Each side of an aircraft's top-hinged door has a flat sliding stay, 4 mm thick, that needs an anchor on the cockpit sill. Put the datum on the sill in the stay's mid-plane, level with the middle of the two fixing nuts. These are M5, 21.6 mm outboard and 20 mm to either side fore and aft. The stay's M6 guide screw crosses 18.8 mm above the sill and 55 mm forward, with a 1.6 mm friction washer on each face of the stay. A 100 N push on the open door's edge can pull 240 N upward on one anchor. Left and right are both needed, 40 a year in all, and rain may reach them.

The anchor turns a horizontal seat into an upright ear, so one bend in 3 mm 5052-H32 makes it. Holes are laser-cut first.

The ear's face stands 3.6 mm from the stay's mid-plane, exactly half the stay plus one washer. It rises 28.8 mm, which leaves 10 mm of metal above the 6.3 mm guide hole's centre.

I put a guide hole at both ends, 110 mm apart. Turned end for end, the same piece then serves left and right, and one hole stays empty.

The pull acts 21.6 mm inboard of the screws: 240 × 21.6 = 5,180 N mm. If only 60 mm of the base's length resists it, the stress is 5,180 / 90 = 58 MPa. The base's outer corners have a 15 mm radius. The ear's two upper corners stand 28.8 mm above a sill that the pilot climbs over, where square ones could cut a hand or leg. They get an 8 mm radius in the laser-cut blank, which keeps the 10 mm of metal above the guide holes' centres, and all edges are deburred.

CAD program (FreeCAD, mm):

```python
"""Stay foot. With a hole at each end, it serves left and right."""

import math
import FreeCAD as App
import Part
from FreeCAD import Vector

RIM_Z = 800
SKIN = 0.8
DECK_DEPTH = 332  # from the rim line
RING_T = 2.5
HEAVY_SHEET = 3
PIVOT_HOLE = 6.3
STAY_GUIDE = (445, 1150)
STAY_T = 4
STAY_FOOT = (24, 110)
STAY_SCREWS = 40
CLEAR = {3: 3.2, 4: 4.5, 5: 5.5, 6: 6.6, 8: 9, 10: 10.5, 12: 12.5}
FRICTION_WASHER = (6.4, 12, 1.6)
DECK_Z = RIM_Z + DECK_DEPTH
FRAME_HIGH = DECK_Z - SKIN - RING_T
SILL_Z = FRAME_HIGH + RING_T


def rod(diameter, start, along, length):
    return Part.makeCylinder(diameter / 2, length, start, along)


def drill(holes):
    """Through holes along z: (x, y, diameter)."""
    return [rod(d, Vector(x, y, -200), Vector(0, 0, 1), 400) for x, y, d in holes]


def sized(points, diameter):
    return [(x, y, diameter) for x, y in points]


def bend_radius(thickness):
    return math.ceil(thickness)


def knee(thickness):
    """Outside radius of a bend."""
    return bend_radius(thickness) + thickness


STAY_EAR = STAY_T / 2 + FRICTION_WASHER[2]  # from the middle of a stay
STAY_FOOT_HOLES = [(STAY_EAR + knee(HEAVY_SHEET) + STAY_FOOT[0] / 2, side * STAY_SCREWS / 2) for side in (-1, 1)]

x, reach, rise = STAY_EAR + knee(HEAVY_SHEET), sum(STAY_FOOT) / 2, STAY_GUIDE[1] - SILL_Z - knee(HEAVY_SHEET)
bend_z = knee(HEAVY_SHEET)
top = bend_z + rise + 10
edge_x = x + STAY_FOOT[0]


def point(px, pz):
    return Vector(px, -reach, pz)


def bend(radius):
    """Quarter arc from the foot up to the ear."""
    d = radius * math.sqrt(0.5)
    return Part.Arc(point(x, bend_z - radius), point(x - d, bend_z - d), point(x - radius, bend_z)).toShape()


inner = bend_radius(HEAVY_SHEET)
under = [Part.makeLine(point(edge_x, 0), point(x, 0)),
         bend(bend_z),
         Part.makeLine(point(STAY_EAR, bend_z), point(STAY_EAR, top))]
over = [Part.makeLine(point(x - inner, top), point(x - inner, bend_z)),
        bend(inner),
        Part.makeLine(point(x, HEAVY_SHEET), point(edge_x, HEAVY_SHEET))]
section = Part.Wire([*under,
                     Part.makeLine(point(STAY_EAR, top), point(x - inner, top)),
                     *over,
                     Part.makeLine(point(edge_x, HEAVY_SHEET), point(edge_x, 0))])
angle = Part.Face(section).extrude(Vector(0, 2 * reach, 0))

ends = [e for e in angle.Edges if abs(e.CenterOfMass.y) > reach - 0.01]
angle = angle.makeFillet(15, [e for e in ends if e.CenterOfMass.x > edge_x - 0.01])
ends = [e for e in angle.Edges if abs(e.CenterOfMass.y) > reach - 0.01]
angle = angle.makeFillet(8, [e for e in ends if e.CenterOfMass.z > top - 0.01])  # the pilot climbs over these corners; deburr all edges

pivots = [rod(PIVOT_HOLE, Vector(STAY_EAR - 1, side * STAY_FOOT[1] / 2, bend_z + rise), Vector(1, 0, 0), HEAVY_SHEET + 2)
          for side in (-1, 1)]
angle = angle.cut(drill(sized(STAY_FOOT_HOLES, CLEAR[5])) + pivots)

result = angle
Part.show(result)
```
